When a short circuit magnetises a yoke, this hinged piece must swing 10° toward it and knock a trip bar. Dimensions are in mm from the hinge axis, with the piece upright, as it stands when pulled in.

- Frame plates: inner faces at ±15, 1.5 thick, with round 3.7 holes at the axis and windows centred 9 above it that end the swing.
- Yoke: two live poles, each 2 thick, centred at ±12.4, from 15 to 34 below the axis, with faces 1.5 behind it. They must not be touched.
- Heater: a live strap that runs under the piece, with its top 30 below the axis. It must not be touched either.
- Trip bar: above the axis, 29.6 wide, lower edge at 16.5, back face 1 behind the axis, struck from behind.
- A bimetal blade, up to 11.3 wide, stands behind the middle above the axis and bends forward by 3 when hot. It must stay free.
- A return spring, 3.0 inside, presses on the front with 1.3 N at rest and 1.9 N when pulled in, 11 above the axis and 9 to one side.
- Quantity: 50,000 a year.

The piece must carry magnetic flux from pole to pole, so it is soft DC01 steel. It is blanked flat from 2 mm sheet and zinc plated.

Below the hinge it is a full plate, 29.6 mm wide, which covers both poles out to 13.4 mm. It hangs 29 mm down, 1 mm short of the live heater, and so faces 14 mm of each pole's height. Upright, its back face is 1 mm behind the axis, which leaves a nominal 0.5 mm to the live poles. The frame's windows stop it there by a pair of tabs 9 mm above the hinge. But the pull also shifts the hinge tabs 0.08 mm back in their holes, and the tilt about the stop makes that 0.31 mm at the lower edge. Only 0.19 mm is left there, and sheet 0.1 mm thin would touch the poles. Frame and heater can also each sit 0.15 mm off in their screw holes, which brings the poles up to 0.3 mm nearer. So the yoke's designer is asked to cut its poles back by 0.6 mm, to 2.1 mm behind the axis. Thin sheet lets the lower edge come 1.59 mm behind the axis, and 1.59 + 0.3 = 1.89 mm, so 0.2 mm is left even then. The hinged piece suits the shorter poles without a change. The gap at rest, 22 mm below the axis, grows from 4.3 to 4.9 mm, so it takes about 14% more current to pull the piece in.

Above the hinge it splits into two fingers. The slot between them is 11.6 mm wide, so the bimetal can bend forward without touching. The fingers reach up 20 mm and overlap the trip bar by 3.5 mm.

The hinge is another pair of tabs, 3 × 2 mm, 3.6 mm across the corners, in the frame's 3.7 mm holes. A half-sheared peg, 2.5 mm in diameter, locates the spring.

The model, in OpenSCAD:

```openscad
// Armature. A clapper whose two fingers pass the bimetal and strike the trip bar.
// Drawn lying flat, with the hinge axis along X through the origin: Y is up and Z is forward.
// The heights in ARMATURE_AT, ARMATURE_SPRING and ARMATURE_END count from the breaker's back, 40 below the axis.

$fn = 96;

PLATE_T = 1.5;
FRAME_IN = 15;
ARMATURE_AT = [-42.5, 40];
ROCKER_T = 2;
ROCKER_W = 29.6;
TAB_W = 3;
ARMATURE_STOP = 9;
FINGER = 20;
ARMATURE_SPRING = [9, 51];
PEG_D = 2.5;
PEG_H = 1.2;
ARMATURE_END = 11;

eps = 0.01;

side = ROCKER_W / 2;
bottom = ARMATURE_END - ARMATURE_AT.y;

// The corners of a right half, followed by those of the left.
function mirrored(half) = concat(
    half,
    [for (i = [len(half) - 1 : -1 : 0]) [-half[i][0], half[i][1], half[i][2]]]
);

function unit(v) = v / norm(v);

// The arc that rounds a square corner p between its neighbours a and b.
function corner_arc(a, p, b, r) =
    let (u = unit(a - p), v = unit(b - p), steps = $fn / 4)
    [for (i = [0 : steps])
        let (t = 90 * i / steps)
        p + r * (u * (1 - sin(t)) + v * (1 - cos(t)))];

// A face through square corners [x, y, radius of this corner].
module outline(corners) {
    n = len(corners);
    xy = [for (c = corners) [c[0], c[1]]];
    polygon([for (i = [0 : n - 1])
        each corner_arc(xy[(i + n - 1) % n], xy[i], xy[(i + 1) % n], corners[i][2])]);
}

// Corners of a tab that runs in the frame plate.
function tab(level) =
    let (end = FRAME_IN + PLATE_T + 0.7)
    [
        [side, level - TAB_W / 2, 0.2],
        [end, level - TAB_W / 2, 0.5],
        [end, level + TAB_W / 2, 0.5],
        [side, level + TAB_W / 2, 0.2]
    ];

module armature() {
    spring = [ARMATURE_SPRING[0], ARMATURE_SPRING[1] - ARMATURE_AT.y];

    difference() {
        linear_extrude(ROCKER_T, center = true)
            outline(mirrored(concat(
                [[side, bottom, 1]],
                tab(0),
                tab(ARMATURE_STOP),
                [[side, FINGER, 1], [5.8, FINGER, 1], [5.8, 1, 1]]
            )));

        // The pit behind the spring's peg.
        translate([spring.x, spring.y, -ROCKER_T / 2 - eps])
            cylinder(d = PEG_D, h = PEG_H + eps);
    }

    // The spring's peg.
    translate([spring.x, spring.y, ROCKER_T / 2 - eps])
        cylinder(d = PEG_D, h = PEG_H + eps);
}

armature();
```
